- Covers the belt on the right side of a welding robot's forearm; comes off for belt changes. 1,500 a year.
- Datum: the forearm's machined rim; x forward from the elbow axis, z up from the forearm's centre line.
- The rim's outline is a band laid round circles (x, z, r; minus means hollow): (269, 30, 10), (408, -76, -100), (605, -52, -30), (680, 0, 55), (638, 68, -22), (425, 0, 100), (330, 66, 40), (269, 74, 10).
- A foam seal lies on the rim, 1.35 mm thick when fitted.
- M4 threads at (266, 52), (345, 98), (445, 24.5), (500, 76), (590, -10.5), (320, 28) and (714.3, ±34.3).
- Inside, pulleys of 26 mm at (401, 64) and (680, 0) stand 14.7 mm above the rim.
- Spatter, dust and knocks; orange like the arm.

Spatter and knocks call for a tough, flame-retardant plastic: PC-ABS V0, moulded in orange, so it needs no paint. At this volume a mould pays, and it gives the curved outline for nothing.

The shell is 2.5 mm thick. Its outer face lies 21 mm above the rim and its inner face 18.5, which leaves 3.8 to the pulleys. The sides have 3° of draft, and the outer edge is rounded by 7 mm.

Screws through the full height would be long and would pull the shell in. So each sits in a notch, open to the side, whose floor is 2.5 mm thick and lies right on the seal. The notches widen outward, which lets the mould open without slides.

The holes are 6 mm, for metal sleeves that stand on the rim. They take the screws' force, so neither the plastic nor the foam is crushed.

The model, in CadQuery:

```python
"""Right cover. y = 0 is the forearm's middle plane: the rim lies at y = -85, and the cover stands out from it toward -y."""

import math
import cadquery as cq

FOREARM_L = 680  # elbow axis to wrist axis, along the forearm's centre line


def polar(r, angle, about=(0, 0)):
    return about[0] + r * math.cos(math.radians(angle)), about[1] + r * math.sin(math.radians(angle))


def right(y):
    """A face that looks to the robot's right; its own axes are x and z."""
    return cq.Workplane("XZ", origin=(0, y, 0))


def hull(at, circles):
    """The band laid anticlockwise round circles (x, y, r): a negative r is a hollow."""
    runs = []
    for (x, y, r), (u, v, s) in zip(circles, circles[1:] + circles[:1]):
        side = math.atan2(v - y, u - x) - math.acos((r - s) / math.hypot(u - x, v - y))
        start = (x + r * math.cos(side), y + r * math.sin(side))
        end = (u + s * math.cos(side), v + s * math.sin(side))
        runs.append((side, start, end))
    outline = at.moveTo(*runs[-1][2])
    for (x, y, r), (came, _, _), (side, start, end) in zip(circles, runs[-1:] + runs[:-1], runs):
        half = came + ((side - came) % math.tau if r > 0 else -((came - side) % math.tau)) / 2
        outline = outline.threePointArc((x + r * math.cos(half), y + r * math.sin(half)), start).lineTo(*end)
    return outline.close().val()


def inset(circles, by):
    return [(x, y, r - by) for x, y, r in circles]


def prism(circles, y, height, draft):
    """An outline raised from y toward -y, with draft."""
    far = inset(circles, height * math.tan(math.radians(draft)))
    solid = cq.Solid.makeLoft([hull(right(y), circles), hull(right(y - height), far)], True)
    return cq.Workplane(obj=solid)


CHEEK_RIM = 85
COVER_Y = 106
CHEEK_SIDE = [(269, 30, 10), (408, -76, -100), (605, -52, -30), (FOREARM_L, 0, 55), (638, 68, -22), (425, 0, 100), (330, 66, 40), (269, 74, 10)]
COVER_NOTCHES = [(266, 52, 180), (345, 98, 85), (445, 24.5, 255), (500, 76, 75), (590, -10.5, 255), (*polar(48.5, 45, (FOREARM_L, 0)), 45), (*polar(48.5, -45, (FOREARM_L, 0)), -45), (320, 28, 270)]  # x, z, the way out
COVER_SCREWS = [(x, z) for x, z, _ in COVER_NOTCHES]
COVER_WALL = 2.5
COVER_EDGE = 7
FOAM_GAP = 1.35  # the foam is squeezed by a third
COVER_FOOT = CHEEK_RIM + FOAM_GAP
LIMITER = (4.2, 6, FOAM_GAP + COVER_WALL)


def cover_body(wall):
    """The right cover's outside, or with a wall its inside; the screws sit in notches."""
    body = prism(inset(CHEEK_SIDE, wall), -COVER_FOOT, COVER_Y - COVER_FOOT - wall, 3)
    body = body.faces("<Y").edges().fillet(COVER_EDGE - wall)
    for x, z, way in COVER_NOTCHES:
        circles = [(x, z, 4.5 + wall), (*polar(14, way, (x, z)), 6 + wall)]
        body = body.cut(prism(circles, -COVER_FOOT - COVER_WALL + wall, COVER_Y - COVER_FOOT + 2, -2))
    return body


def make_right_cover():
    cover = cover_body(0).cut(cover_body(COVER_WALL))
    return (
        cover.copyWorkplane(right(-COVER_FOOT - COVER_WALL))
        .pushPoints(COVER_SCREWS)
        .hole(LIMITER[1], COVER_WALL)
    )


result = make_right_cover()
```
